- First gear on a small brushed motor; the same piece serves two wheel drives and two brush drives of a floor robot.
- Four per robot, 1.2 million a year.
- Datum: the gear case's floor, heights along the shaft.
- Motor shaft: Ø2 mm with a flat 0.4 mm deep, present at least from 0.5 to 5.4 mm.
- Mating gear: nylon, 48 teeth, module 0.5, 20 degrees, profile shift −0.3, axis 15 mm away, teeth from 0.7 to 4.7 mm.
- Reduction in this mesh: 4:1.
- Free height: 0 to 6 mm.
- Load: 10 mN m at a stall, up to 6,700 rpm in use.
- Greased, closed case; it must run quietly and not slip on the shaft.

A 4:1 mesh with 48 teeth gives 12 teeth. That few would be undercut at 20 degrees, and (17 − 12) / 17 = 0.29 is the shift that just avoids it. I take +0.3, which also matches the mating gear's −0.3 and keeps the 15 mm centre distance.

Acetal runs well against nylon. At 10 mN m the tooth force is 10 / 3 = 3.3 N. Over 4 mm of face, with a form factor of 0.25, that is about 7 MPa, so a moulded plastic pinion is enough and no metal one has to be cut 1.2 million times.

The pinion is 4.9 mm long, from 0.5 to 5.4 mm, and covers the mating teeth at both ends. The bore is 0.04 mm under the shaft's diameter for a press fit, and its flat carries the torque. About 1.5 mm of material remains between bore and tooth root. The gate lies on the end face, away from the teeth.

The model, in FreeCAD:

```python
"""Motor pinion."""

import math
import FreeCAD as App
import Part
from FreeCAD import Vector

STAGE_1 = (0.5, 12, 48)
SHIFT, BACKLASH = 0.3, 0.09  # in modules
MOTOR_370 = dict(shaft=2)


def polar(r, angle, centre=(0, 0)):
    return Vector(centre[0] + r * math.cos(math.radians(angle)), centre[1] + r * math.sin(math.radians(angle)), 0)


PRESSURE = math.radians(20)
LAYER_1 = (0.5, 6)


def tip_radius(module, count, shift):
    return module * (count / 2 + 1 + shift)


def teeth(module, count, shift, backlash=BACKLASH):
    """An involute outline with a tooth on the x axis."""
    base, tip = module * count / 2 * math.cos(PRESSURE), tip_radius(module, count, shift)
    root = tip - 2.25 * module
    involute = lambda a: math.tan(a) - a
    half = lambda r: math.degrees((math.pi / 2 + 2 * shift * math.tan(PRESSURE) - backlash) / count + involute(PRESSURE) - involute(math.acos(min(1, base / r))))
    foot, step, edges = max(base, root), 360 / count, []
    for k in range(count):
        at = lambda r, side, turn=0: polar(r, (k + turn) * step + side * half(r))
        flank = lambda side: Part.Arc(at(foot, side), at(0.6 * foot + 0.4 * tip, side), at(tip, side)).toShape()
        if root < base:
            edges.append(Part.makeLine(at(root, -1), at(foot, -1)))
        edges += [flank(-1), Part.makeLine(at(tip, -1), at(tip, 1)), flank(1)]
        if root < base:
            edges.append(Part.makeLine(at(foot, 1), at(root, 1)))
        edges.append(Part.makeLine(at(root, 1), at(root, -1, 1)))
    return Part.Face(Part.Wire(edges))


def pinion_teeth(stage):
    return teeth(stage[0], stage[1], SHIFT)


def flatted(d, flat, start, end):
    """A shaft with one flat."""
    shaft = Part.makeCylinder(d / 2, end - start, Vector(0, 0, start))
    return shaft.common(Part.makeBox(1.5 * d - flat, 2 * d, end - start, Vector(-d, -d, start)))


pinion = pinion_teeth(STAGE_1).translated(Vector(0, 0, LAYER_1[0])).extrude(Vector(0, 0, LAYER_1[1] - 0.6 - LAYER_1[0]))
pinion = pinion.cut(flatted(MOTOR_370["shaft"] - 0.04, 0.4, 0, LAYER_1[1]))

result = pinion
Part.show(result)
```
